Two parallel plates form the upper arm of a small robot arm, and only one of them is driven. I need the piece that ties them together and takes the drive across.

Datum: the point midway between the plates at their screw holes, x toward the elbow. The plates are 3 mm thick with inner faces 17.8 mm apart. Each has two slots, 7.6 long and 3.2 wide, with middles at x ±11.2, and a 3.2 mm hole for an M3 screw at x 0.

The gripper's flat lead, 3.3 x 1.1 mm, crosses from one face of your piece to the other at x 14, midway between the plates, and must move freely.

It passes up to 0.09 N m from plate to plate. Learners take the arm apart ten times a year, so the joint must stand that. Dry rooms, 200 arms a year.

The drive crosses as a couple: 0.09 N m over tabs 22.4 mm apart is 4 N on each. A 3 mm MDF board, cut by laser, takes that easily and fits the 3.2 mm slots.

The body is 17.8 mm wide and sets the distance between the plates. Two tabs, 7.4 mm long, reach through each plate, 23.8 mm over all, with 0.5 mm lead-ins for easy assembly.

The screws run into the board's edge, where a thread in MDF wouldn't last. Each side therefore has a channel 5.8 mm deep with a pocket of 5.7 x 2.6 mm for a loose M3 nut. Between the two channels 6.2 mm of board remains.

Toward the elbow the board is cut out in a V, open at the end and about 16 mm wide where the lead crosses, so the lead can be laid in from the side. The other end has a triangular window, closed by a 3.1 mm strip.

The part in build123d (millimetres):

```python
"""Upper arm web. It lies on z = 0, so the brief's datum is at z = T / 2, in the middle of the board."""

from build123d import *

T = 3  # each batch is gauged, 3 to 3.2; the plates' slots and the lanes follow it
TAB_PLAY = 0.2
LEAD_IN = 0.5  # on the corners of every tab
PLAY = 0.2  # on each side of a link, set by easing its pivot screw
LANE = T + PLAY
WIDE_LANE = T + 2 * PLAY  # where one frame straddles another, so that a board 0.2 thicker still runs free
CLEAR = 3.2  # M3 clearance
NUT_FLATS, NUT_H = 5.5, 2.4  # ISO 4032 M3
NUT_SEAT = 1.8  # from a shoulder to its captive nut
NUT_POINT = 0.6  # a nick in each end of a nut's pocket, between the lands that hold its flats
T_SLOT_DEPTH = 5.8
SERVO_EAR_T = 2.5
SERVO_UP = 7.2
SERVO_TOP = SERVO_UP + 4.3
HORN_SEAT = SERVO_TOP + 3.4  # underside of the horn's arm
WALL_IN = 23.2
WALL_OUT = WALL_IN + T
WEB_TAB, WEB_TAB_AT = 7.4, 11.2
SERVO_OUT = WALL_OUT + SERVO_EAR_T
CRANK_LANE = SERVO_OUT - HORN_SEAT
RIGHT_UPPER_LANE = -CRANK_LANE - T
PUSH_ROD_LANE = CRANK_LANE - LANE
LEFT_FORE_LANE = PUSH_ROD_LANE - LANE
LEFT_UPPER_LANE = LEFT_FORE_LANE - WIDE_LANE
UPPER_WEB_W = LEFT_UPPER_LANE - RIGHT_UPPER_LANE - T


def outline(*corners):
    """A polygon; a third number rounds that corner."""
    with BuildSketch() as face:
        Polygon(*[corner[:2] for corner in corners], align=None)
        for x, y, radius in (corner for corner in corners if len(corner) == 3):
            fillet(face.vertices().sort_by_distance((x, y, 0))[0], radius)
    return face.sketch if face.face().normal_at().Z > 0 else Sketch([-face.face()])


def tabs(length, width):
    """A bar whose ends are tabs, with a lead-in on each corner."""
    with BuildSketch() as face:
        Rectangle(length, width)
        chamfer(face.vertices(), LEAD_IN)
    return face.sketch


def t_slot():
    """Channel and nut pocket for an M3 screw, from a shoulder on x = 0 toward +x."""
    length, width = NUT_H + TAB_PLAY, NUT_FLATS + TAB_PLAY
    with BuildSketch() as face:
        Rectangle(2 * T_SLOT_DEPTH, CLEAR)
        with Locations((NUT_SEAT + length / 2, 0)):
            Rectangle(length, width)
            with GridLocations(0, width, 1, 2):
                RegularPolygon(NUT_POINT, 4)
    return face.sketch


def web(width, notch_tip, window_tip, window_base):
    """Ties two plates: a V at +x, a triangular window at -x, tabs and a captive nut on each side."""
    end, nose, half = WEB_TAB_AT + WEB_TAB / 2, 2.4, width / 2
    with BuildSketch() as face:
        add(outline((end, -half), (end, half), (-end, half), (-end - nose, half - 1.5, 1.5), (-end - nose, 1.5 - half, 1.5), (-end, -half)))
        with GridLocations(2 * WEB_TAB_AT, 0, 2, 1):
            add(tabs(WEB_TAB, width + 2 * T))
        add(outline((notch_tip, 0, 1), (end, -half), (end, half)), mode=Mode.SUBTRACT)
        add(outline((-window_tip, 0, 0.5), (-window_base, UPPER_WEB_W / 2 - 0.8, 0.5), (-window_base, 0.8 - UPPER_WEB_W / 2, 0.5)), mode=Mode.SUBTRACT)
        with Locations(Location((0, -half), 90), Location((0, half), -90)):
            add(t_slot(), mode=Mode.SUBTRACT)
    return face.sketch


with BuildPart() as piece:
    extrude(web(UPPER_WEB_W, 6, 4.4, 14.2), amount=T)

result = piece.part
```
